- 60,000 a year, one for each tool pot.
- Carries a plastic track roller between the two cheeks of a plastic fork.
- Datum: the outer face of the first cheek. The second cheek's outer face is 28 mm away.
- Both cheeks have 6 mm reamed holes in line and are 5.5 mm thick. The first hole is countersunk to 7 mm across.
- The roller, 16 mm wide with a 6.2 mm bore, sits midway and turns on the pin.
- Load: 410 N across the pin, spread over the roller's width.
- It must not work its way out, yet must come out with hand tools from outside the fork.
- Coolant mist with fine chips; greased at each service.

Bending is mild. With supports 22.5 mm apart, 205 × (11.25 − 4) / 20.8 = 71 MPa. Wear from fine chips under the roller matters more, so the pin is 16MnCr5, case hardened and ground.

A head holds one side and a DIN 471 circlip the other, so pliers are enough to free it. The head is 10 mm across and 2 high. It takes only about 5.5 mm of 6 mm wire, less than one diameter, which cold heading upsets easily.

The shank is 5.96 mm, a sliding fit in the reamed holes. A 0.5 mm radius under the head eases the stress there and sits in the first hole's countersink. The groove, 5.7 mm across and 0.8 wide, starts 28.3 mm from the head, so the circlip goes on without squeezing the fork. A chamfered tip finds the second hole.

The model, in build123d:

```python
"""Roller pin."""

from build123d import *

ARM_W = 28
HEAD_D, HEAD_H, PIN_L, PIN_CHAMFER = 10, 2, 30.5, 0.4
PIN_HOLE = 6
PIN_PLAY = 0.04
NECK_R = 0.5
GROOVE_D, GROOVE_W, GROOVE_AT = 5.7, 0.8, ARM_W + 0.3  # DIN 471, for a shaft of 6
PIN_D = PIN_HOLE - PIN_PLAY
UP = (Align.CENTER, Align.CENTER, Align.MIN)
DOWN = (Align.CENTER, Align.CENTER, Align.MAX)

with BuildPart() as pin:
    Cylinder(HEAD_D / 2, HEAD_H, align=UP)
    Cylinder(PIN_D / 2, PIN_L, align=DOWN)
    circles = pin.edges().filter_by(GeomType.CIRCLE).sort_by(Axis.Z)
    chamfer([circles[0], circles[-1]], PIN_CHAMFER)
    fillet(pin.edges().filter_by(GeomType.CIRCLE).filter_by_position(Axis.Z, -NECK_R, NECK_R).sort_by(SortBy.RADIUS)[0], NECK_R)
    with BuildSketch(Plane.XY.offset(-GROOVE_AT)):
        Circle(PIN_HOLE)
        Circle(GROOVE_D / 2, mode=Mode.SUBTRACT)
    extrude(amount=-GROOVE_W, mode=Mode.SUBTRACT)

result = pin.part
```
